An aluminium plate, 536 mm wide and 6 mm thick, carries two wheels of a warehouse robot and is moved up and down by a screw drive. The drive pushes with up to 2.2 kN, 80 mm behind the tyres, which tries to bow the plate; sensors watch it from only 1.5 mm away. Design the stiffener. Three identical ones go on the plate's front: one across near the top, and two upright, centred 231 mm either side of the middle. Heights run from the rail: the wheels' tops are at 160 mm and the plate ends at 645 mm. Screw heads begin 241 mm from the middle. Covers leave 31 mm in front of the plate, but only 20.5 mm under their rims, which cross the upright stiffeners. Two plates per robot make 6,000 a year.

What counts here is depth away from the plate, so a plain bar on edge does the job. It is 6063-T6, 16 mm wide and 18 mm deep, sawn to length, then drilled and tapped in a jig.

A 100 mm strip of the plate alone has a second moment of 1,800 mm⁴. With the bar screwed to it, the pair has about 37,600 mm⁴, some twenty times as much. That holds only if the two don't slide on each other, hence six M5 threads, at 30, 120 and 210 mm each side of the middle.

At 16 mm wide, an upright bar ends 2 mm short of the screw heads. At 18 mm deep, it passes under the covers' rims with 2.5 mm to spare. The 444 mm length fits above the wheels and still leaves room for the crossing bar, so one length serves all three places. The remaining bow has to be measured under load.

CAD program (OpenSCAD, mm):

```openscad
// Carrier rib, lying along x. The origin is the middle of the face that lies on the plate; z points away from the plate.

$fn = 96;

BAR = 16;
RIB = [444, BAR, 18];
RIB_SCREWS = [-210, -120, -30, 30, 120, 210];  // three ribs keep the plate flat between its drive and its wheels
eps = 0.01;

// Through holes along z, from the plane z = 0 up to depth.
module holes(points, d, depth) {
    for (p = points)
        translate([p[0], p[1], -eps])
            cylinder(d = d, h = depth + 2 * eps);
}

difference() {
    translate([-RIB[0] / 2, -RIB[1] / 2, 0])
        cube(RIB);
    holes([for (x = RIB_SCREWS) [x, 0]], 5, RIB[2]);
}
```
